- Covers the electronics at the back of a robot's shoulder. People see it, brush against it and wipe it down.
- Datum: the centre of the housing's flat oval face, 123.5 × 147.4 mm.
- Three M3 threads in that face, at (±53.6, 13.9) and (0, -66.7) mm.
- A foam gasket, 2 mm thick, lies between. It must end up 1.35 mm thick whatever the screw torque.
- Inside, plugs stand about 11 mm above the face. Leads up to 4.7 mm thick bend over into them with a 15 mm radius.
- Screw heads with 6 mm washers must not stand out of the surface.
- No load but a leaning hand. IP54.
- 600 a year, removed for service with a hex key.

A thin, domed, light shell at 600 a year suits a small injection mould, and ABS is tough enough for hands and wiping. The oval is 122.6 × 146.4 mm, about 0.5 mm inside the housing's edge all round. With 2.5 mm walls and 32 mm of height it leaves 29.5 mm in the middle, so the leads have room to arch over into the 11 mm plugs.

Under each screw a headed steel sleeve is pressed into the plastic from below. Its head, 6 mm across and 1.35 mm thick, passes through the gasket, stands on the housing and carries the cover, and its 5 mm shank, with a 3.4 mm bore, reaches 2.5 mm up through the plastic to the washer. The screw clamps steel against housing, and the foam stays at 1.35 mm. A plain ABS stop wouldn't hold at every torque, as the brief asks: its tip would be 17 mm², which yields at about 45 MPa, or 750 N, and a dry M3 screw reaches that at 0.45 N m. A full 1.2 N m would crush stop and foam.

On the shank's 10.6 mm² the full 1.2 N m, or 2000 N, is 190 MPa, and a screw of class 8.8, turned until it yields at 3200 N, makes it 300 MPa. Mild steel yields at 235 MPa, so the sleeve is turned from cold-drawn free-cutting steel, which bears about 400 MPa, and zinc-plated. The nylon washer flattens sooner, but above the sleeve, where the foam doesn't feel it. The sleeve's hole narrows from 5 mm at the bottom to 4.92 mm at the top, so the sleeve starts easily and stays in the cover when that comes off for service.

The heads sink into 6.4 mm wells. Near the rim a well would break through the sloping dome in a feather edge, so each opens outward through a 6 mm notch, above a lip 14 mm high, which thins from 3 mm to about 1 mm at its top. The flank leans about 2° at the rim and the wells 1°, so everything leaves the mould in one straight pull.

The model, in CadQuery:

```python
"""Shoulder cover. z = 0 is its rim, which lies 1.35 mm above the housing's face, on the fitted gasket."""

import math
import cadquery as cq

RING_PRESS = 0.08  # steel sleeves in plastic
RING_D = 116  # the bright ring at the seam
PITCH = 75  # centre to the two machined faces
BACK = 33  # centre to the cover's plane, along the barrel
DOME, DOME_EDGE = 32, 16  # height and edge radius of the cover
BARREL_TAPER = 2
COVER_SLANT = 33
COVER_WALL = 2.5
COVER_SLEEVE = 5  # shank of the headed steel sleeve under each screw; its head passes through the gasket
WELL, WELL_WALL, WELL_INSET = 6.4, 1.8, 6.5  # recesses for the cover screws
WELL_MOUTH, WELL_LIP = 6, 1  # on a dome they open outward, above a lip of this thickness
WELL_ANGLES = (12, 168, 270)
MOULD_DRAFT = math.tan(math.radians(1))
DOME_START = 5


def polar(radius, angle):
    return radius * math.cos(math.radians(angle)), radius * math.sin(math.radians(angle))


def dome(across, along, height, edge):
    """An oval cover: nearly upright at the rim, rounding over to a flat top."""
    start = math.radians(DOME_START)
    turns = [start + (math.pi / 2 - start) * k / 7 for k in range(8)]
    rows = [(height * (math.sin(t) - math.sin(start)) / (1 - math.sin(start)), edge * (math.cos(start) - math.cos(t))) for t in turns]
    sections = [
        cq.Wire.makeEllipse(across - inset, along - inset, cq.Vector(0, 0, z), cq.Vector(0, 0, 1), cq.Vector(1, 0, 0))
        for z, inset in rows
    ]
    return cq.Workplane(obj=cq.Solid.makeLoft(sections))


def cover_size():
    """The two half axes of the slanted face's ellipse, less a small margin."""
    cos, sin = polar(1, COVER_SLANT)
    taper = math.tan(math.radians(BARREL_TAPER))
    radius = RING_D / 2 + (BACK + PITCH) * taper
    low, high = radius / (cos - taper * sin), radius / (cos + taper * sin)
    return round(radius - 0.5, 1), round((low + high) / 2 - 0.5, 1)


def wells(across, along):
    return [(polar(across - WELL_INSET, a)[0], polar(along - WELL_INSET, a)[1]) for a in WELL_ANGLES]


def well(height):
    """The recess for one cover screw."""
    return cq.Solid.makeCone(WELL / 2, WELL / 2 + height * MOULD_DRAFT, height, cq.Vector(0, 0, COVER_WALL))


def well_mouth(height, edge):
    """Drafted notch from a well out through the dome's flank, which would else run out to a feather edge."""
    start, inset = math.radians(DOME_START), WELL_INSET - WELL / 2 - WELL_LIP - height * MOULD_DRAFT / 2
    lip = height * (math.sin(math.acos(math.cos(start) - inset / edge)) - math.sin(start)) / (1 - math.sin(start))
    rise = height - lip
    spread = 2 * rise * MOULD_DRAFT
    return (
        cq.Workplane("XY", origin=(WELL_INSET / 2, 0, round(lip, 1)))
        .rect(WELL_INSET, WELL_MOUTH)
        .workplane(offset=rise)
        .rect(WELL_INSET + spread, WELL_MOUTH + spread)
        .loft(ruled=True)
    )


def cover_hole():
    """For a cover screw's sleeve, which is pressed in from below; drafted toward the rim."""
    top = (COVER_SLEEVE - RING_PRESS) / 2
    return cq.Solid.makeCone(top + COVER_WALL * MOULD_DRAFT, top, COVER_WALL)


def cover_room(across, along, height, edge):
    boss = cq.Solid.makeCone(WELL / 2 + WELL_WALL, WELL / 2 + WELL_WALL + height * MOULD_DRAFT, height)
    return (
        dome(across - COVER_WALL, along - COVER_WALL, height - COVER_WALL, edge - COVER_WALL)
        .pushPoints(wells(across, along))
        .eachpoint(lambda at: boss.moved(at), combine="cut")
    )


def make_cover(across, along, height, edge):
    cover = dome(across, along, height, edge).cut(cover_room(across, along, height, edge))
    recess, hole, mouth = well(height), cover_hole(), well_mouth(height, edge)
    for (x, y), angle in zip(wells(across, along), WELL_ANGLES):
        cover = (
            cover.cut(cq.Workplane(obj=recess).translate((x, y, 0)))
            .cut(cq.Workplane(obj=hole).translate((x, y, 0)))
            .cut(mouth.rotate((0, 0, 0), (0, 0, 1), angle).translate((x, y, 0)))
        )
    return cover


result = make_cover(*cover_size(), DOME, DOME_EDGE)
```
